- Takes one brass disc, 6 mm diameter and 3 mm high, from a queue and carries it 10 mm to a suction nozzle, while holding back the rest.
- Datum: middle of its groove's floor; x toward the queue, y along the travel, pick-up at y = 0.
- Groove: 20 mm wide, 10 mm deep. A fixed keeper covers it from x = -22 to -2 and y = -10 to 30; a fixed fence stands at x = 10 from y = -8 to 1.5, then slants back to x = 11 at y = 3.5.
- Queue: a 6.4 mm wide channel ending at x = 10.5, centred on y = 10, floor at z = 15.
- Nozzle axis: x = 6.95; the disc's top belongs at z = 18.
- Optical sensor: looks along x at y = 10, z = 16.5, from the keeper's side.
- Drive, at pick-up: collar face at y = 32, z = 5; neck 5 mm diameter, 4.1 long; head 8 mm diameter, 3.9 long. Up to 120 N.
- One stroke each way every 2.6 s. 20 a year.

One block does both jobs: a pocket carries the disc, and the flank beside it shuts the queue. At pick-up the flank covers y = -8 to 17, well past the channel's 6.8 to 13.2.

The pocket is 6.1 mm wide and 3 mm deep, so the disc's top is flush at z = 18. It opens toward the queue, with a mouth flared to about 6.8 mm, wider than the channel, so no disc catches an edge. At pick-up the fixed fence closes it. A 3.6 mm slot through the back of the pocket lets the sensor see the disc.

The base is 19.92 mm wide and 9.92 mm high, which leaves 0.08 mm of play in the groove and under the keeper. The raised part starts at x = -1, clear of the keeper. A T-slot at the rear takes the drive's head and lets it float in height. Its four inner corners have a 2 mm radius, because no end mill can cut sharp ones and they would invite cracks in hardening. The 8 mm head still clears them, as the slot is 14 mm wide there.

Constant sliding calls for hard faces. O1 is milled, hardened, then ground on its underside and flanks.

The part in CadQuery (millimetres):

```python
"""Shuttle."""

import cadquery as cq


def both(size):
    return (-size / 2, size / 2)


TEE_LIP = 4
TEE_ROOM = 4.4
TEE_NECK = 5.6
TEE_W = 14
TEE_R = 2  # for the end mill, and against cracks in hardening
PART_D = 6
PART_H = 3
POCKET_D = PART_D + 0.1
SHUTTLE_W, SHUTTLE_T, SHUTTLE_H, SHUTTLE_YS, SHUTTLE_NEST_YS, SHUTTLE_PLAY = 20, 10, 18, (-12, 32), (-8, 17), 0.08
KEEPER_XS = (-22, -2)


def block(xs, ys, zs):
    size = (xs[1] - xs[0], ys[1] - ys[0], zs[1] - zs[0])
    return cq.Workplane("XY").box(*size, centered=False).translate((xs[0], ys[0], zs[0]))


def tee_slot(mouth, start, end):
    """The slot for a floating joint, open at y = mouth."""
    room_ys = (mouth - TEE_LIP - TEE_ROOM, mouth - TEE_LIP)
    room = block(both(TEE_W), room_ys, (start, end)).edges("|Z").fillet(TEE_R)
    neck = block(both(TEE_NECK), (sum(room_ys) / 2, mouth), (start, end))
    return room.union(neck)


grinding_stock = 0

flank = (SHUTTLE_W - SHUTTLE_PLAY) / 2 + grinding_stock
shuttle = block((-flank, flank), SHUTTLE_YS, (0, SHUTTLE_T - SHUTTLE_PLAY))
shuttle = shuttle.union(block((KEEPER_XS[1] + 1, flank), SHUTTLE_NEST_YS, (0, SHUTTLE_H)))  # its flank shuts the track

# pocket for one part, open toward the track
pocket = (
    cq.Workplane("XY", origin=(0, 0, SHUTTLE_H))
    .center(SHUTTLE_W / 2, 0)
    .slot2D(2 * POCKET_D, POCKET_D)
    .extrude(-PART_H)
)
mouth = [(SHUTTLE_W / 2 - 1.5, POCKET_D / 2), (SHUTTLE_W / 2 + 0.5, POCKET_D / 2 + 0.5)]  # flared wider than the track
flare = (
    cq.Workplane("XY", origin=(0, 0, SHUTTLE_H))
    .polyline([*[(x, -y) for x, y in mouth], *reversed(mouth)])
    .close()
    .extrude(-PART_H)
)
shuttle = shuttle.cut(pocket).cut(flare)
shuttle = shuttle.cut(block((-flank, flank), both(3.6), (SHUTTLE_H - PART_H, SHUTTLE_H)))  # the part sensor looks through here
shuttle = shuttle.cut(tee_slot(SHUTTLE_YS[1], 0, SHUTTLE_T))

result = shuttle
```
